- Shields the top wafer of a cassette from falling dust, through an opening in the aluminium top plate, and keeps it visible.
- Datum: centre of the plate's top face; y runs towards the opening.
- Opening: x ±95, from y 67 to the plate's edge at 138. The wafer reaches 100 mm from the centre.
- A handle recess ends at y 58 and must stay clear.
- M2.5 threads, at least 4.5 mm deep, at (±100, 72), (±100, 108) and (±50, 63).
- A stacking pin with an 8.5 mm collar stands at (112, 123). It is 6.5 mm high and must enter the next cassette by 3 mm or more.
- That cassette rests on this piece: 60 N.
- 15 to 40 °C, mild detergent; it must not hold a static charge.
- Quantity: 800 a year.

It has to be clear, tough and free of static, which points to antistatic polycarbonate. I rout it from sheet, since a laser would yellow it.

At 220 × 60 mm it starts at the recess edge and ends at y 118, well past the wafer. It overlaps the plate by 15 mm at each end and 9 mm along the inner edge, so the stacked load goes straight into aluminium.

The thickness is 3 mm. The pin then enters the next cassette by 3.5 mm, and a countersink 1.65 mm deep still leaves 1.35 mm under the screw head. The heads lie 0.3 mm below the surface, so the cassette above sits on plastic and not on screws.

Polycarbonate grows more than aluminium: over 25 °C and 100 mm from the middle, 42 × 10⁻⁶ × 100 × 25 = 0.1 mm. The countersunk heads hold the strip, which takes this as a stress of 0.00105 × 2,300 = 2.4 MPa.

CAD program (OpenSCAD, mm):

```openscad
// Cover. The origin is the middle of its underside, at y 88 from the centre of the plate's top face.

$fn = 96;

M25_CLEAR = 2.9;
M25_SINK = 6.2;
COVER_L = 220;
COVER_W = 60;
COVER_T = 3;
COVER_R = 2;
COVER_HOLES = [for (s = [-1, 1], p = [[100, 20], [100, -16], [50, -25]]) [s * p[0], p[1]]];

eps = 0.01;

// 90 degree countersunk through hole, with its head at z = 0
module countersunk_hole() {
    sink = (M25_SINK - M25_CLEAR) / 2;
    translate([0, 0, -COVER_T - eps])
        cylinder(d = M25_CLEAR, h = COVER_T + 2 * eps);
    translate([0, 0, -sink])
        cylinder(r1 = M25_CLEAR / 2, r2 = M25_SINK / 2 + eps, h = sink + eps);
}

module cover() {
    difference() {
        linear_extrude(COVER_T)
            offset(r = COVER_R)
                square([COVER_L - 2 * COVER_R, COVER_W - 2 * COVER_R], center = true);
        for (p = COVER_HOLES)
            translate([p[0], p[1], COVER_T])
                countersunk_hole();
    }
}

cover();
```
